- A flexible link between a wire coupling above and a hand hook's swivel below.
- Upper end: held by a 4 mm steel pin, 20 mm long, in a keyhole of the coupling. An M4 screw crosses the link 8.3 mm below the pin's axis.
- Lower end: a separate sewn loop of 20 mm webbing laps it on both faces. The swivel's 3 mm bar lies 86.8 mm below the pin's axis, and the link must end above it.
- Pull: 98 N in use, 560 N in a snag.
- It bends whenever the hook is stowed.
- Sweat, rain and sun. 200 a year.

A link that folds each time the hook is stowed suits webbing better than wire or plate. I take 20 mm webbing, 1.5 mm thick, to match the loop and the pin's length.

It's cut flat, doubled round the pin and box-stitched over its whole length. The pin makes the eye wider than the doubled strap, so the coupling can hold it by shape, without clamping the cloth.

The two plies have a section of 60 mm². The 4 mm hole for the cross screw takes 12 of that, and a snag pulls the rest at 560 / 48 = 12 MPa. The cut threads round the hole are the weak point, so a sewn sample should be pulled to failure.

The strap stops 1.5 mm above the top of the swivel's bar. That leaves both faces flat for the loop, and the bar free to turn.

CAD program (FreeCAD, mm):

```python
"""Hand strap."""

import math
import FreeCAD as App
import Part
from FreeCAD import Vector

GLUE_GAP = 0.1
STOPPER_PIN = -25.5
BEAD = 4
BEAD_Z = -17.2
STRAP_W = 20
RING_D = 3
RING_Z = -104
WEB_T = 1.5
PLY = 0.8

BEAD_R = (BEAD + WEB_T + GLUE_GAP) / 2
STRAP_END = RING_Z + RING_D
REACH = 4.4  # from the pin's axis to where the webbing is doubled
NECK_R = 2.5


def webbing_side(lift, way):
    """The edges of one side of the webbing, lift outwards from its middle, and of the end that follows. way: 1 towards +y, -1 towards -y."""
    lean = math.asin(BEAD_R / math.hypot(REACH, PLY)) - math.atan2(PLY, REACH)
    r, neck = BEAD_R + lift, NECK_R - lift
    neck_y = PLY + NECK_R
    neck_z = BEAD_Z - REACH - NECK_R * math.tan(lean / 2)
    points = [
        (PLY + lift, STRAP_END),
        (PLY + lift, neck_z),
        (neck_y - neck * math.cos(lean / 2), neck_z + neck * math.sin(lean / 2)),
        (neck_y - neck * math.cos(lean), neck_z + neck * math.sin(lean)),
        (r * math.cos(lean), BEAD_Z - r * math.sin(lean)),
    ]
    x = -STRAP_W / 2
    up = [Vector(x, -way * y, z) for y, z in points]
    down = [Vector(x, way * y, z) for y, z in reversed(points)]
    return [
        Part.LineSegment(up[0], up[1]).toShape(),
        Part.Arc(up[1], up[2], up[3]).toShape(),
        Part.LineSegment(up[3], up[4]).toShape(),
        Part.Arc(up[4], Vector(x, 0, BEAD_Z + r), down[0]).toShape(),
        Part.LineSegment(down[0], down[1]).toShape(),
        Part.Arc(down[1], down[2], down[3]).toShape(),
        Part.LineSegment(down[3], down[4]).toShape(),
        Part.LineSegment(down[4], Vector(x, way * (PLY - lift), STRAP_END)).toShape(),
    ]


def make_hand_strap():
    """Webbing, doubled round a pin and box-stitched over its whole length. Z points up from the coupling's top, which lies 17.2 above the pin's axis."""
    profile = Part.Face(Part.Wire(webbing_side(WEB_T / 2, -1) + webbing_side(-WEB_T / 2, 1)))
    strap = profile.extrude(Vector(STRAP_W, 0, 0))
    hole = Part.makeCylinder(2, 2 * STRAP_W, Vector(0, -STRAP_W, STOPPER_PIN), Vector(0, 1, 0))
    return strap.cut(hole)


result = make_hand_strap()
Part.show(result)
```
